Damp and dust must not get between a pump motor's round shell, 168 mm in diameter, and the terminal box on its side, whose hollow underside covers about 66 mm along the shaft and 101 mm round the shell. Metal stops hold the box 2 mm off the shell: from the centre of the lead opening, two of 12 mm diameter lie 21 mm to either side along the shaft, and four of 5 mm lie 23 mm along and 27° round. The leads' grommet, 17.3 mm thick, passes through the centre, and an earth stud 14 mm rearward and 15° higher is reached with a socket through a 19 mm hole in the box. Rooms reach 40 °C, and 3,000 pieces a year are needed.

The gap to fill is fixed at 2 mm by the stops, so I take closed-cell foam 3 mm thick, which is squeezed by a third. Closed cells don't soak up the damp, and foam this soft bends to the shell as it is fitted. It can therefore be cut flat, with all its holes, in one stroke of a steel-rule die.

At 70 × 104 mm, with 10 mm corners, it stands about 2 mm out beyond the box all round, so a slightly shifted gasket still fills the joint.

The holes round the stops are 3.5 mm wider than the stops. Foam caught under one would lift the box and spoil the squeeze. The grommet's hole is 17.4 mm, a close fit, and the earth stud's is 19 mm, like the opening above it. At least 6 mm of foam remains between any hole and the outer edge, and 4.5 mm between the grommet's hole and those beside it.

The model, in OpenSCAD:

```openscad
// Box gasket, drawn at its free thickness; the box squeezes it to 2 mm.

$fn = 96;

SHELL_D = 168;
BOX_CORNER = 10;
BOX_GASKET_T = 3;
BOX_STUDS_X = [-21, 21];
LEAD_HOLE = 17;
// the earth stud stands on the shell, in a hole of the box's floor
EARTH_X = -14;
EARTH_ANGLE = -15;
EARTH_HOLE = 19;
SADDLE_STOPS = [
    for (x = BOX_STUDS_X) [x, 0, 12],
    for (x = [-23, 23], angle = [-27, 27]) [x, angle, 5]
];
BOX_GASKET_SIZE = [70, 104];
BOX_GASKET_HOLES = [
    [0, 0, LEAD_HOLE + 0.4],
    [EARTH_X, EARTH_ANGLE, EARTH_HOLE],
    for (s = SADDLE_STOPS) [s[0], s[1], s[2] + 3.5]
];
eps = 0.01;

// Places children so that z looks away from the shaft at this angle and radius.
module outward(angle, r = 0, x = 0) {
    translate([x, 0, 0])
        rotate([angle, 0, 0])
            translate([0, 0, r])
                children();
}

// What a rounding takes off a corner at the origin, with the part on the -x, +y side.
module corner_waste(r) {
    difference() {
        translate([-r, -eps]) square(r + eps);
        translate([-r, r]) circle(r);
    }
}

// A flat rectangle (along the shaft, round it) as it lies on the shell, with z through its middle.
module on_shell(size, thickness, corner = 0) {
    half = size[1] / (SHELL_D + thickness) * 180 / PI;
    difference() {
        rotate([0, -90, 0])
            rotate([0, 0, -half])
                rotate_extrude(angle = 2 * half, $fn = 360)
                    translate([SHELL_D / 2, -size[0] / 2])
                        square([thickness, size[0]]);
        if (corner > 0)
            for (i = [0, 1], j = [0, 1])
                mirror([i, 0, 0]) mirror([0, j, 0])
                    outward(half, SHELL_D / 2, size[0] / 2)
                        translate([0, 0, -2])
                            linear_extrude(thickness + 4)
                                corner_waste(corner);
    }
}

difference() {
    on_shell(BOX_GASKET_SIZE, BOX_GASKET_T, BOX_CORNER);
    for (hole = BOX_GASKET_HOLES)
        outward(hole[1], SHELL_D / 2, hole[0])
            cylinder(d = hole[2], h = 10, center = true);
}
```
